We need a solid stop for the steering of a four-wheeled cart, one at each front wheel.

Take the underside of the aluminium axle beam as datum. It has an M10 thread, 30 mm deep. The steel steering arm swings below, with its faces 26 and 34 mm under the beam. At full lock, 35 degrees, the arm's flank must be halted 10 mm from the thread's axis.

Design for a push of 2.1 kN, square to the post at the arm's mid-height, from a kerb that the wheel meets squarely or a hard twist on the handle. It comes again and again, in road spray. The post should be replaceable without touching the axle. Ten a year.

A plain sleeve on an M10 bolt does this, and a dented one is changed with a single spanner. Its 20 mm diameter puts the contact 10 mm from the axis. At 36 mm long it reaches 2 mm past the arm's lower face, so the whole 8 mm edge bears.

The push acts 30 mm below the beam: 2,100 × 30 = 63 N m. Between its chamfers the sleeve's foot is a ring, 19.2 mm outside and 11.4 mm inside, with a section modulus of 608.5 mm³, which gives 104 MPa. For the foot to stay closed on the beam, the bolt must clamp with 63,000 × 187.5 / 608.5 = 19.4 kN, which an M10 of class 8.8 can give. Clamping adds another 104 MPa, 208 in all, so S355 is ample.

The sleeve is turned from bar with both ends faced, as a crooked end would bend the bolt. The outer edges have 0.4 mm chamfers, and zinc plating keeps off rust. Sharp edges on the bore would catch the rounding under the bolt's head, which may reach 11.2 mm across, 1 mm more than the bore. Both have a 0.6 mm chamfer, to 11.4 mm, so the post can go on either way up.

CAD program (CadQuery, mm):

```python
"""Lock post. Its foot, at z = 0, lies on the beam's underside; z runs down from there."""

import cadquery as cq

LOCK_POST_D = 20
LOCK_POST_L = 36


def turned(*points):
    """Revolves a section given as (diameter, z)."""
    return (
        cq.Workplane("XZ")
        .polyline([(d / 2, z) for d, z in points])
        .close()
        .revolve(360, (0, 0), (0, 1))
    )


bore = 10.2
mouth = bore + 1.2  # clears the rounding under the bolt's head
d = LOCK_POST_D
length = LOCK_POST_L

result = turned(
    (mouth, 0),
    (d - 0.8, 0),
    (d, 0.4),
    (d, length - 0.4),
    (d - 0.8, length),
    (mouth, length),
    (bore, length - 0.6),
    (bore, 0.6),
)
```
